This tube holds a valve housing in a 150 °C oven, 2 inches in front of a drive at 40 °C. Datum: the drive end.

A clamp with a 15.9 mm bore grips the first 13.1 mm. From there to 37 mm the tube must pass a 17.5 mm hole in the oven wall. At 50.8 mm it meets the housing: a 34.9 mm face with a 15.95 mm spigot, 1.8 mm long, and two 4-40 threads, 7.5 mm deep, on a 13.8 mm radius, opposite each other.

A shaft turns inside. The tube is slid over it from the drive side, so the shaft's 12.6 mm head must pass right through. A 14 mm clip on the shaft, from 47.8 to 48.7 mm, must then stop it falling out towards the drive.

Expect 50 N sideways, 113 mm beyond the clamp, and as little heat as possible into the drive. 500 a year.

Low heat flow and a stiff tube both point to stainless steel, and 303 turns well. Tube, hub and flange are one turned piece, so there is no joint to loosen.

The tube is 15.875 mm outside and 13.5 mm inside. In bending it sees 50 x 113 / 187 = 30 MPa. Over the 24 mm between clamp and hub it passes about 16 x 54.8e-6 x 110 / 0.024 = 4 W.

The flange is 34.9 mm across, flush with the housing, and 7.2 mm thick. A 16 mm recess, 3.5 mm deep, centres the spigot and gives the clip room. Behind it a 4 mm web with a 12.8 mm bore lets the 12.6 mm head through but stops the 14 mm clip. Screw heads sink into 5 mm counterbores, 3 mm deep, which just clear the 22 mm hub.

CAD program (CadQuery, mm):

```python
"""Standoff."""

import math
import cadquery as cq

INCH = 25.4
LEAD = 0.3  # lead-in chamfers and broken edges
UNC_4_40 = (2.84, INCH / 40, 2.25, 3.0)
STANDOFF_L = 2 * INCH
TUBE_D = 5 / 8 * INCH
TUBE_BORE = 13.5
FLANGE_D, FLANGE_L, FLANGE_EDGE = 34.9, 7.2, 0.5  # flush with the housing
FLANGE_HUB_D, FLANGE_HUB_L = 22, 6.4
FLANGE_WEB_BORE, FLANGE_WEB_L = 12.8, 4  # passes the shaft's head and stops its E-clip
FLANGE_RECESS_D, FLANGE_RECESS_L = 16, 3.5
FLANGE_SCREW_R, FLANGE_SCREW_ANGLE, FLANGE_SCREW_DEEP = 13.8, 45, 3
SMALL_HEAD_BORE = 5


def pair(radius, angle):
    """Two opposite points."""
    x, y = radius * math.cos(math.radians(angle)), radius * math.sin(math.radians(angle))
    return [(x, y), (-x, -y)]


FLANGE_SCREWS = pair(FLANGE_SCREW_R, FLANGE_SCREW_ANGLE)


def cylinder(diameter, bottom, top):
    """A cylinder on the z axis."""
    return cq.Workplane("XY", origin=(0, 0, bottom)).circle(diameter / 2).extrude(top - bottom)


back, floor = STANDOFF_L - FLANGE_L, STANDOFF_L - FLANGE_RECESS_L
hub = back - FLANGE_HUB_L

tube = cylinder(TUBE_D, 0, hub).faces("<Z").edges().chamfer(0.5)
flange_hub = cylinder(FLANGE_HUB_D, hub, back).faces("<Z").edges().chamfer(FLANGE_EDGE)
flange = (
    cylinder(FLANGE_D, back, STANDOFF_L)
    .faces("<Z").edges().fillet(FLANGE_EDGE)
    .faces(">Z").edges().chamfer(LEAD)
)

standoff = (
    tube.union(flange_hub)
    .union(flange)
    .cut(cylinder(TUBE_BORE, 0, floor - FLANGE_WEB_L))
    .cut(cylinder(FLANGE_WEB_BORE, 0, STANDOFF_L))
    .cut(cylinder(FLANGE_RECESS_D, floor, STANDOFF_L))
)
standoff = standoff.faces("<Z").edges(cq.selectors.RadiusNthSelector(0)).chamfer(LEAD)
standoff = standoff.faces(">Z").edges(cq.selectors.RadiusNthSelector(0)).chamfer(LEAD)

screws = cq.Workplane("XY", origin=(0, 0, back)).pushPoints(FLANGE_SCREWS)
standoff = (
    standoff
    .cut(screws.circle(UNC_4_40[3] / 2).extrude(FLANGE_L))
    .cut(screws.circle(SMALL_HEAD_BORE / 2).extrude(FLANGE_SCREW_DEEP, combine=False))
)

result = standoff
```
